Inside a lithium battery cell, the foot of the negative pole stands in electrolyte at the anode's potential, where aluminium would be eaten away. The pole's upper part is an aluminium shaft, 20 mm across, that must stay dry. This part is the foot. Heights are from the lid's underside, on the pole's axis.

- Carries 157 A continuously from connector to shaft.
- From 0 to -1.6 lies a plastic insulator with a 29 mm hole; the foot is pulled up against it.
- In that hole sits a rubber ring, bore 19.8, outside 26 and 2.25 mm thick when free. It needs a smooth face to seal on and a squeeze of 25 to 35%.
- From below comes a copper connector, 0.8 mm thick with an 8.6 mm hole, to be centred and welded. Nothing may pass through it.
- Room: down to -5, and 35 mm across.
- 2,000,000 a year.

Copper withstands the anode's potential, so everything the electrolyte can reach is ETP copper. The question is where copper may end. The ring seals between 0 and -1.6, so I put the joint at -0.4, on a 20 mm stub that rises 1.2 mm from the flange. The aluminium begins behind the seal.

The flange is 34 mm across and 1.8 mm thick. It stops on the insulator round the 29 mm hole, so the ring ends at 1.6 mm, squeezed by 29%, whatever force pulls the pole up. A pilot, 8 mm across and 0.7 mm high, centres the connector and stays inside its 0.8 mm.

The blank is cold-headed with extra diameter on the stub. After the friction weld to the shaft, one turning set-up removes the flash and trues both metals where the ring bears. Steps and edges have 0.3 mm radii for the heading die.

The model, in CadQuery:

```python
"""Negative base."""

import cadquery as cq

SHANK_D, FLANGE_D, FLANGE_T, COPPER_H, POST_R, PILOT_D, PILOT_H = 20, 34, 1.8, 3, 0.3, 8, 0.7

# z = 0 is the underside of the flange
base = (
    cq.Workplane("XY")
    .circle(FLANGE_D / 2)
    .extrude(FLANGE_T)
    .faces(">Z")
    .workplane()
    .circle(SHANK_D / 2)
    .extrude(COPPER_H - FLANGE_T)
    .faces("<Z")
    .workplane()
    .circle(PILOT_D / 2)
    .extrude(PILOT_H)
    .edges("%CIRCLE and (not >Z)")
    .fillet(POST_R)
)

result = base
```
